- Job: in a drill press's table lift, a hand crank turns this worm, which drives a gear. The table must stay put when the crank is released.
- Datum: outer face of the housing's boss, distances inward along the worm's axis.
- Housing: 16 mm bore from 0 to 21 mm, then a room 34 mm wide. A rack passes at 63 mm.
- Gear: axis at 45 mm, 33 mm above the worm's axis and square to it; 20 teeth, module 2, 20 degree pressure angle, pitch diameter 40 mm, teeth slanted 4.4 degrees, right-hand.
- Crank hub: seats on the boss face, 16 mm bore, 23 mm long, with a 6 mm cross pin 12 mm outside the datum.
- Worst load, table jammed: 25.4 N·m from the crank and 6.8 kN along the axis toward the rack.
- Grease, some chips. 1,500 a year.

The table must not drive the crank, so the worm has a single start and a 26 mm pitch diameter. Its lead is 6.30 mm and its lead angle 4.4 degrees, below the 6 degrees or so at which greased steel starts to slip. That also matches the gear's slant and the 33 mm centre distance.

I use 42CrMo4, bought quenched and tempered: turned, threaded, cross-drilled, then ground on the journal to 15.96 mm for 0.04 mm of play.

The threaded body is 30 mm across and runs from 22 to 60 mm inward, short of the rack. Both ends are bevelled to below the 21 mm root, so the thread has no thin, sharp end. Full thread still reaches 10 mm past the gear's centre on the short side.

The worm overhangs its bore, so the weakest section is the journal at the bore's inner end, 24 mm from the gear's centre. The axial load acts 13 mm off the axis, the gear pushes the worm away with 6,800 × tan 20° = 2,475 N, and the crank's torque adds 25,400 / 13 = 1,954 N sideways. The bending moment is √((6,800 × 13 + 2,475 × 24)² + (1,954 × 24)²) = 155,000 N·mm, which gives 155,000 / 399 = 388 MPa. With 6,800 / 200 = 34 MPa of pull and 25,400 / 798 = 32 MPa of torsion that makes 426 MPa, against a yield point of 750 MPa for bar of this size: a factor of 1.8. The cross hole sees less: 6,800 / 104 = 65 MPa of pull and 25,400 / 548 = 46 MPa of torsion. The body's outer shoulder takes thrust the other way.

The part in CadQuery (millimetres):

```python
"""Worm. Its axis is z, pointing outward to the crank; the boss face, the brief's datum, is at z = 120."""

from math import asin, cos, degrees, pi, radians, tan
import cadquery as cq

PLAY = 0.04
MODULE, BACKLASH = 2, 0.2  # of worm, gear and rack
RACK_PITCH_X = 55
GEAR_TEETH = 20
TOOTH_PITCH = pi * MODULE
WORM_D = 26
WORM_SHAFT = 16
WORM_FROM = 60
WORM_TO = 98
HELIX = degrees(asin(MODULE / WORM_D))  # the teeth of lift gear and rack slant by the worm's lead
LIFT_PITCH = TOOTH_PITCH / cos(radians(HELIX))
GEAR_X = RACK_PITCH_X + MODULE * GEAR_TEETH / 2
CRANK_X = 120
CRANK_HUB = (28, 23)
CRANK_ANGLE = -15


def cross_hole(across, z, d, angle=0):
    """A hole for a spring pin through a round on the z axis."""
    hole = cq.Workplane("YZ", origin=(0, 0, z)).circle(d / 2).extrude(across, both=True)
    return hole.rotate((0, 0, 0), (0, 0, 1), angle)


def gap(pitch_line, z, module=MODULE, flank=20):
    """The gap between two teeth of a rack, worm or serration, as points (height, z)."""
    half = lambda h: (pi + BACKLASH / MODULE) * module / 4 + h * tan(radians(flank))
    low, high = -1.25 * module, 1.2 * module
    return [(pitch_line + h, z + side * half(h)) for h, side in ((low, -1), (high, -1), (high, 1), (low, 1))]


WORM_END, CRANK_PIN = CRANK_X + CRANK_HUB[1], (12, 6, 90)  # the cross pin: place in the hub, diameter, angle
WORM_TIP, WORM_BEVEL = WORM_D + 2 * MODULE, 4.7  # both ends are bevelled to below the root
WORM_START = GEAR_X + (CRANK_ANGLE / 360 - 3) * LIFT_PITCH

tip_r = WORM_TIP / 2
shaft_r = (WORM_SHAFT - PLAY) / 2
edge = 0.5

worm = (
    cq.Workplane("XZ")
    .polyline(
        [
            (0, WORM_FROM),
            (tip_r - WORM_BEVEL, WORM_FROM),
            (tip_r, WORM_FROM + WORM_BEVEL),
            (tip_r, WORM_TO - WORM_BEVEL),
            (tip_r - WORM_BEVEL, WORM_TO),
            (shaft_r, WORM_TO),
            (shaft_r, WORM_END - edge),
            (shaft_r - edge, WORM_END),
            (0, WORM_END),
        ]
    )
    .close()
    .revolve(360, (0, 0, 0), (0, 1, 0))
)

helix = cq.Wire.makeHelix(LIFT_PITCH, LIFT_PITCH, WORM_D / 2, center=cq.Vector(0, 0, WORM_START))
turn = cq.Workplane("XZ").polyline(gap(WORM_D / 2, WORM_START)).close().sweep(helix, isFrenet=True)
for k in range(8):
    worm = worm.cut(turn.translate((0, 0, k * LIFT_PITCH)))

result = worm.cut(cross_hole(WORM_SHAFT, CRANK_X + CRANK_PIN[0], *CRANK_PIN[1:]))
```
